Half of a prosthetic hand's housing: the palm side, from wrist to knuckles. Datum: centre of the hand's rear end; x to the fingers, y out of the palm, z to the thumb.

- Inner frame: face at y = 21, tapped M2.5 at (x 79, z 29) and (64, 12).
- Four pivot heads on the frame, 8.5 mm across, up to y = 23.5, at (80.5, 38.1), (83.7, 20.3), (80.0, 2.5), (77.4, -15.4).
- Back cover: meets it on the plane y = 0.11x over a 1 mm foam strip; its 2.2 mm self-tapping screws arrive at (15.5, -18) and (29.5, 24.5) and reach 5 mm past the seam.
- Wrist neck: 38 mm across, but 36.5 mm behind x = -4; enters through the rear wall and tilts 25° toward the palm's side and 15° toward the back's, about a line along z at x 7, y 0.
- Wrist boot: a bead 50.6 mm across and 2 mm thick, to be clamped at the rear.
- Knuckle brace: a rubber block round the four knuckle connectors, which turn on the pivots. It closes the front, from an arc through (x 84, z -34), (91, 15) and (88, 54).
- Palm pad: 1.4 mm of rubber, bonded on the outside, with a 2.6 mm hole over each of the frame's two screws.
- Thumb root: 18.2 mm wide about x = 44, swings 72° about a line along x at y 13.5, z 21.
- Gaiter: a rubber boot round the thumb, bonded on the outside, closes the thumb's opening. Its web, a fold 0.9 mm thick, hangs into the hand round the root and passes the index finger's motor.
- Load: 200 N on the palm.
- Splashes and sweat. Limits: 90 mm wide, y up to 30. Build 12 a year.

A hand-shaped shell with posts inside, twelve times a year, is work for a printer: sintered PA12, standing on its wrist end. The general wall is 1.8 mm.

The palm's load shouldn't hang on the wall, so two 7.5 mm bosses stand on the frame at its screws. They take 100 N each over 19.5 mm² round the screw's head, about 5 MPa. Two 5.4 mm posts end at the seam, with 1.7 mm pilot holes 7.2 mm deep for the back cover's screws. Round pockets clear the four pivot heads.

The edge stops 0.35 mm short of the seam's plane. With the same on the other cover the gap is 0.7 mm, which squeezes the 1 mm foam. At the rear, half of a 54 mm ring holds the boot's bead in a groove 0.3 mm narrower than the bead. The ring's wall is open for the neck up to y = 24; tilted 25°, the neck reaches 18.25 / cos 25° + 7 × tan 25° = 23.4 there, and clears it by 0.6 mm.

The thumb's opening starts at x = 33 and is 21.5 mm wide at its foot, so the root clears it by more than a millimetre on each side.

The model, in FreeCAD:

```python
"""Palm cover."""

import math

import FreeCAD as App
import Part
from FreeCAD import Vector

RUN = 0.05  # running clearance of machined fits
PLAY = 0.4  # clearance of printed fits
TONGUE_FACE = 0
SPLAY_PIVOT = -31.5
KNUCKLE_Y = 16
KNUCKLE_TOP = 37
KNUCKLE_PITCH = 20
FINGERS = {"index": (112, 2), "middle": (115, 6), "ring": (111, 10), "little": (108, 14)}
WEB_SIDE = [(29, 60), (29, 40, 4), (35, 35.2, 4), (52.5, 35.2, 1), (52.5, 27, 1.7), (58.8, 27, 1.7), (60, 33, 6), (66, 41.2, 8), (70, 44, 4), (76, 45, 2), (76, 60)]
WEB_PLAN = [(28, 12), (31, 0, 4), (52, 0, 10), (60, 5.5, 10), (77, 9.5), (77, 40), (51, 40), (49, 18)]
WEB_T, WEB_RIM, WEB_DRAFT = 0.9, 44, 7  # its wall, the height at which its plan holds, and the draft of its back wall
PALM_ROWS = [(6, -25.5, 25.5, -25.5, 25.5, 2, 2), (20, -25, 25.3, -26, 33, 2.45, 2.2), (36, -22.5, 25.5, -26, 41, 2.6, 2.6), (55, -18.5, 25.5, -26.5, 46, 3, 3.5), (75, -13.5, 26, -27.5, 48.2, 3.6, 5.6),
             (92, -7, 26.2, -29, 48, 4, 6), (106, -3.5, 25, -31, 47, 4, 4.5)]
COVER_T = 1.8
SEAM_SLOPE = 0.11
SEAM_GAP = 0.7
BASE_D, BASE_L, BASE_WALL, BASE_MOUTH, BASE_GROOVE = 54, 9, 2, (40, -2, 4), (6, 6.6, 0.4)
BOOT_D = 46
BEAD_W = 2
BEAD_D = 50.6
BRACE_EDGE = [(84, -34), (91, 15), (88, 54)]
PAD_HOLES = [(79, 29), (79, 8), (64, 12), (44, 2), (67, 35)]
FRAME_Y, FRAME_T = KNUCKLE_Y + TONGUE_FACE, 5
PALM_SCREWS = PAD_HOLES[0:3:2]
PALM_HEAD = FRAME_Y + 8
PIVOT_HEAD = (8.5, 2.4)
COVER_SCREWS = [(15.5, -18), (29.5, 24.5)]
HEAD_D, CLEAR_D = {2: 4.5, 2.5: 5.6, 3: 6.7}, {2: 2.2, 2.5: 2.7, 3: 3.2}
TAPPING_PILOT = 1.7

X, Y, Z = Vector(1, 0, 0), Vector(0, 1, 0), Vector(0, 0, 1)
ACROSS = App.Placement(Vector(0, 0, 0), App.Rotation(X, 90))  # sketches in X and Z; they rise toward the back of the hand


def outline(points):
    """A face within lines through points (u, v) or (u, v, corner radius)."""
    corners, spots = [], [Vector(p[0], p[1], 0) for p in points]
    for k, (p, b) in enumerate(zip(points, spots)):
        if len(p) < 3:
            corners.append([b])
            continue
        u, v = (spots[k - 1] - b).normalize(), (spots[(k + 1) % len(spots)] - b).normalize()
        half = u.getAngle(v) / 2
        reach = p[2] / math.tan(half)
        corners.append([b + u * reach, b + (u + v).normalize() * (p[2] / math.sin(half) - p[2]), b + v * reach])
    edges = []
    for k, corner in enumerate(corners):
        if len(corner) == 3:
            edges.append(Part.Arc(*corner).toShape())
        edges.append(Part.LineSegment(corner[-1], corners[(k + 1) % len(corners)][0]).toShape())
    return Part.Face(Part.Wire(edges))


def grown(points, grow):
    """The points of a counterclockwise outline that lies further out."""
    out = []
    for k, p in enumerate(points):
        a, b, c = (Vector(q[0], q[1], 0) for q in (points[k - 1], p, points[(k + 1) % len(points)]))
        u, v = (b - a).normalize(), (c - b).normalize()
        m, n = Vector(u.y, -u.x, 0), Vector(v.y, -v.x, 0)
        at = b + (m + n) * (grow / (1 + m.dot(n)))
        turn = 1 if u.cross(v).z > 0 else -1
        out.append((at.x, at.y, *(r + turn * grow for r in p[2:])))
    return out


def prism(face, low, high, plane=App.Placement()):
    solid = face.translated(Vector(0, 0, low)).extrude(Vector(0, 0, high - low))
    return solid.transformed(plane.toMatrix())


def rod(at, along, d, length):
    return Part.makeCylinder(d / 2, length, Vector(*at), along)


def countersink(at, along, size, depth, room):
    """The room of a countersunk screw whose head's top lies at the point."""
    r, hole = HEAD_D[size] / 2, CLEAR_D[size] / 2
    profile = [(0, -room), (r, -room), (r, 0), (hole, r - hole), (hole, depth), (0, depth), (0, -room)]
    solid = Part.Face(Part.makePolygon([Vector(u, 0, v) for u, v in profile])).revolve(Vector(0, 0, 0), Z, 360)
    return solid.transformed(App.Placement(Vector(*at), App.Rotation(Z, along)).toMatrix())


def spline(points, start, end):
    """A smooth cubic curve that passes the points at even steps, with the given speeds at its ends."""
    count = len(points)
    steps = [start, *(b - a for a, b in zip(points, points[1:])), end]
    bends = [b - a for a, b in zip(steps, steps[1:])]
    weights = [2.0]
    for k in range(1, count):
        bends[k] = bends[k] - bends[k - 1] * (1 / weights[-1])
        weights.append((4 if k < count - 1 else 2) - 1 / weights[-1])
    bends[-1] = bends[-1] * (1 / weights[-1])
    for k in reversed(range(count - 1)):
        bends[k] = (bends[k] - bends[k + 1]) * (1 / weights[k])
    inner = [p - q for p, q in zip(points[1:-1], bends[1:-1])]
    poles = [points[0], points[0] + start * (1 / 3), *inner, points[-1] - end * (1 / 3), points[-1]]
    curve = Part.BSplineCurve()
    curve.buildFromPolesMultsKnots(poles, [4] + [1] * (count - 2) + [4], [float(k) for k in range(count)], False, 3)
    return curve.toShape()


def section(x, y0, y1, z0, z1, *fullness):
    """The outline across X at x. Its fullness is 2 for an ellipse; a second one holds for the side of y1."""
    y, z, edges = (y0 + y1) / 2, (z0 + z1) / 2, []
    for way in (1, -1):
        fine = []
        for k in range(401):
            t = k * math.pi / 400
            power = 2 / fullness[-1 if t < math.pi / 2 else 0]
            across = math.copysign(abs(math.cos(t)) ** power, math.cos(t))
            rise = math.sin(t) ** power if 0 < k < 400 else 0
            fine.append(Vector(x, y + (y1 - y) * across, z + way * (z1 - z) * rise))
        run = [0]
        for a, b in zip(fine, fine[1:]):
            run.append(run[-1] + (b - a).Length)
        points, i = [fine[0]], 0
        for k in range(1, 12):
            s = run[-1] * k / 12
            while run[i + 1] <= s:
                i += 1
            points.append(fine[i] + (fine[i + 1] - fine[i]) * ((s - run[i]) / (run[i + 1] - run[i])))
        points.append(fine[-1])
        speed = way * run[-1] / 12
        edges.append(spline(points, Vector(0, 0, speed), Vector(0, 0, -speed)))
    return Part.Wire(edges)


def even(rows, count):
    """Rows at even steps, on curves through the given ones that never overshoot."""
    steps = [math.hypot(b[0] - a[0], max(abs(v - u) for u, v in zip(a[1:5], b[1:5]))) for a, b in zip(rows, rows[1:])]
    rates = [[(v - u) / h for u, v in zip(a, b)] for a, b, h in zip(rows, rows[1:], steps)]
    slopes = [rates[0], *([2 * p * q / (p + q) if p * q > 0 else 0 for p, q in zip(a, b)] for a, b in zip(rates, rates[1:])), rates[-1]]
    out = []
    for i in range(count):
        s, k = i * sum(steps) / (count - 1), 0
        while k < len(steps) - 1 and s > steps[k]:
            s, k = s - steps[k], k + 1
        t, h = s / steps[k], steps[k]
        out.append(tuple((1 + 2 * t) * (1 - t) ** 2 * a + t * (1 - t) ** 2 * h * p + t * t * (3 - 2 * t) * b + t * t * (t - 1) * h * q for a, b, p, q in zip(rows[k], rows[k + 1], slopes[k], slopes[k + 1])))
    return out


def body(rows, wall=0.0, past=0.0):
    """A smooth solid along X through rows (x, y0, y1, z0, z1, n), set in by wall. Its ends run on by past."""
    inset = []
    for k, r in enumerate(rows):
        a, b = rows[max(k - 1, 0)], rows[min(k + 1, len(rows) - 1)]
        sides = [r[i] + wall * math.hypot(1, (b[i] - a[i]) / (b[0] - a[0])) * (1 if i % 2 else -1) for i in range(1, 5)]
        inset.append((r[0], *sides, *r[5:]))
    inset[0] = (inset[0][0] - past, *inset[0][1:])
    inset[-1] = (inset[-1][0] + past, *inset[-1][1:])
    return Part.makeLoft([section(*r) for r in even(inset, 22)], True, False, False, 8)


KNUCKLES = {name: App.Placement(Vector(x, KNUCKLE_Y, KNUCKLE_TOP - k * KNUCKLE_PITCH), App.Rotation(Y, splay)) for k, (name, (x, splay)) in enumerate(FINGERS.items())}


def on_frame(x):
    """Where a point on the centre line of each knuckle connector lies on the frame."""
    spots = [place.multVec(Vector(x, 0, 0)) for place in KNUCKLES.values()]
    return [(p.x, p.z) for p in spots]


def palm(wall=0.0):
    return body(PALM_ROWS, wall, past=1 if wall > 0 else 0)


def palm_side(side, gap=SEAM_GAP / 2):
    """All that lies on the palm's side (1) or the back's side (-1) of the covers' seam."""
    return prism(outline([(-10, -10 * SEAM_SLOPE + side * gap), (130, 130 * SEAM_SLOPE + side * gap), (130, side * 80), (-10, side * 80)]), -80, 100)


def knuckle_zone():
    edge = [Vector(x, z, 0) for x, z in BRACE_EDGE]
    ends = Part.makePolygon([edge[2], Vector(130, edge[2].y, 0), Vector(130, edge[0].y, 0), edge[0]])
    return prism(Part.Face(Part.Wire([Part.Arc(*edge).toShape(), *ends.Edges])), -40, 40, ACROSS)


def base_mouth():
    width, back, front = BASE_MOUTH
    r = width / 2
    a, b, c, d = Vector(-1, back, -r), Vector(-1, back, r), Vector(-1, front, r), Vector(-1, front, -r)
    edges = [
        Part.Arc(a, Vector(-1, back - r, 0), b),
        Part.LineSegment(b, c),
        Part.Arc(c, Vector(-1, front + r, 0), d),
        Part.LineSegment(d, a),
    ]
    return Part.Face(Part.Wire([e.toShape() for e in edges])).extrude(Vector(4, 0, 0))


def palm_shell():
    """Both covers as one, with the base ring."""
    (start, stop, depth), r = BASE_GROOVE, BASE_D / 2
    profile = outline([(0, 0), (0, r, 0.8), (start, r), (start, r - depth), (stop, r - depth), (stop, r), (BASE_L, r, 1), (BASE_L, 0)])
    shell = palm().fuse(profile.revolve(Vector(0, 0, 0), X, 360)).removeSplitter()
    shell = shell.cut([palm(COVER_T), knuckle_zone(), base_mouth()])
    # the boot's room, and the groove that squeezes its bead
    return shell.cut([rod((BASE_WALL, 0, 0), X, BOOT_D + 1, 5), rod((BASE_WALL, 0, 0), X, BEAD_D + PLAY / 2, BEAD_W - 0.3)])


def web(grow=0.0):
    """The hollow of the gaiter's web, in which the thumb's root stands."""
    side, plan = (outline(grown(points, grow)) for points in (WEB_SIDE, WEB_PLAN))
    up = Vector(0, -math.tan(math.radians(WEB_DRAFT)), 1)
    return prism(side, -50, 20, ACROSS).common(plan.translated(Vector(0, -up.y * WEB_RIM, 0)).extrude(up * 70))


part = palm_shell().common(palm_side(1))
# the thumb's opening, under the gaiter
opening = outline([(33, 11.5, 2), (54.5, 11.5, 2), (58, 24, 6), (59, 34, 6), (67, 42, 6), (69, 56), (30, 56), (30, 30, 6)])
part = part.cut([prism(opening, -40, 0, ACROSS), web(WEB_T + RUN)])
# bosses on the frame, whose screws a key reaches through the pad's holes, and posts for the back cover's screws
room = palm(COVER_T / 2)
for x, z in PALM_SCREWS:
    part = part.fuse(rod((x, FRAME_Y + FRAME_T, z), Y, 7.5, 8).common(room))
    part = part.cut(countersink((x, PALM_HEAD, z), Vector(0, -1, 0), 2.5, 6, 6))
for x, z in COVER_SCREWS:
    part = part.fuse(rod((x, x * SEAM_SLOPE, z), Y, 5.4, 30).common(room))
    part = part.cut(rod((x, x * SEAM_SLOPE, z), Y, TAPPING_PILOT, 7.2))
part = part.cut([rod((x, FRAME_Y, z), Y, PIVOT_HEAD[0] + 0.6, FRAME_T + PIVOT_HEAD[1] + 0.3) for x, z in on_frame(SPLAY_PIVOT)])

result = part.removeSplitter()
Part.show(result)
```
